- Joins a track sprocket to its drive shaft. Datum: the outer face of the shaft's outer bearing; distances run outward along the shaft.
- Shaft: 30 mm, ending at 43 mm. An 8 × 7 × 36 key, 4 mm deep in the shaft, lies from 4 to 40 mm.
- The part bears on the bearing's inner ring, 40 mm outside. A washer and M10 screw on the shaft's end clamp it there.
- A 45 × 62 × 7 shaft seal sits from 4 to 11 mm, in a fixed housing that ends at 12 mm.
- Sprocket: 15 mm plate from 16.5 to 31.5 mm, bore 50.3 mm, with five 11 mm holes on a 96 mm circle. It comes off toward the bearing once the hub is out.
- Track horns turn round it at 173 mm diameter.
- Peak torque 216 N m; radial load 4.9 kN. Mud and grit.
- 400 a year.

One turned piece can be bearing spacer, seal land and sprocket flange together, all running true to the bore. I use C45 for the key's sake. At peak torque the key pushes with 14.4 kN on 28 × 3 mm, or 171 MPa.

A 40 mm nose meets only the inner ring. The neck is 45 mm for the seal, and from 12.5 mm it steps up to 50 mm, just outside the housing, to centre the sprocket.

The flange is 116 mm across and 12 mm thick, outside the sprocket, with five tapped M8 holes. At 15 kN a screw and a friction of 0.15 they hold 5 × 15 × 0.15 × 48 = 540 N m by grip alone, so the wide sprocket holes do no harm.

The whole is 43.5 mm long, 0.5 mm past the shaft's end, so the washer clamps the hub and not the shaft. Bore and seal land are turned in one holding, and the keyway is broached. That alone would leave the seal land too soft for mud and grit: C45 as turned has about 200 HB, and grit under the lip would soon groove it. A turning lead could also carry grease out past the lip. So the land is turned 0.3 mm over size, induction-hardened to at least 55 HRC from 4 to 11 mm, then plunge-ground to 45 h11, true to the bore, at Ra 0.2 to 0.8 µm and without spiral marks. The hard layer is 1 mm deep after grinding, so of the 4.2 mm wall over the keyway 3.2 mm stays tough.

The model, in FreeCAD:

```python
"""Hub. From the end that bears on the outer bearing at z = 0; the seal runs on its neck."""

import math

import FreeCAD as App
import Part
from FreeCAD import Vector

LEAD_IN = 0.5
TRACK_X = 535
SPROCKET_T = 15
SHAFT_BEARING = (30, 62, 16, 40)  # 6206
BEARING_X = (452, 495)
SHAFT_KEY = (8, 7, 4, 36)  # DIN 6885 A: width, height, depth in the shaft, length
SEAL = (45, 62, 7)  # DIN 3760 AS
HUB_X = BEARING_X[1] + SHAFT_BEARING[2]
HUB_NOSE, HUB_SPIGOT, HUB_FLANGE, HUB_PCD, HUB_BOLTS = (40, 3), (50, 19), (116, 12), 96, 5
HUB_FACE = TRACK_X + SPROCKET_T / 2


def rod(d, z0, z1):
    """A cylinder about z between two heights."""
    return Part.makeCylinder(d / 2, z1 - z0, Vector(0, 0, z0))


def rims(part, *circles):
    """The round edges about z with the given (diameter, height)."""
    return [e for e in part.Edges if isinstance(e.Curve, Part.Circle)
            and any(abs(2 * e.Curve.Radius - d) < 1e-3 and (e.Curve.Center - Vector(0, 0, z)).Length < 1e-3 for d, z in circles)]


def circle_of(pcd, count):
    angles = [2 * math.pi * k / count for k in range(count)]
    return [Vector(pcd / 2 * math.cos(a), pcd / 2 * math.sin(a), 0) for a in angles]


HUB_L, HUB_BORE, HUB_KEYWAY = HUB_FACE + HUB_FLANGE[1] - HUB_X, SHAFT_BEARING[0] + 0.04, SHAFT_BEARING[0] / 2 + 3.3

face = HUB_FACE - HUB_X
hub = rod(HUB_NOSE[0], 0, HUB_NOSE[1]).multiFuse([
    rod(SEAL[0], HUB_NOSE[1], face),  # seal land, z = 4 to 11: induction-hardened to at least 55 HRC, then plunge-ground to h11, Ra 0.2 to 0.8
    rod(HUB_SPIGOT[0], face - HUB_SPIGOT[1], face),
    rod(HUB_FLANGE[0], face, HUB_L),
])
hub = hub.cut(rod(HUB_BORE, 0, HUB_L)).removeSplitter()
hub = hub.makeChamfer(1, rims(hub, (SEAL[0], HUB_NOSE[1]), (HUB_SPIGOT[0], face - HUB_SPIGOT[1]), (HUB_FLANGE[0], HUB_L)))
hub = hub.makeChamfer(LEAD_IN, rims(hub, (HUB_BORE, 0)))
hub = hub.cut(Part.makeBox(HUB_KEYWAY, SHAFT_KEY[0], HUB_L, Vector(0, -SHAFT_KEY[0] / 2, 0)))
for p in circle_of(HUB_PCD, HUB_BOLTS):
    hub = hub.cut(Part.makeCylinder(8 / 2, HUB_L, p))

result = hub.removeSplitter()
Part.show(result)
```
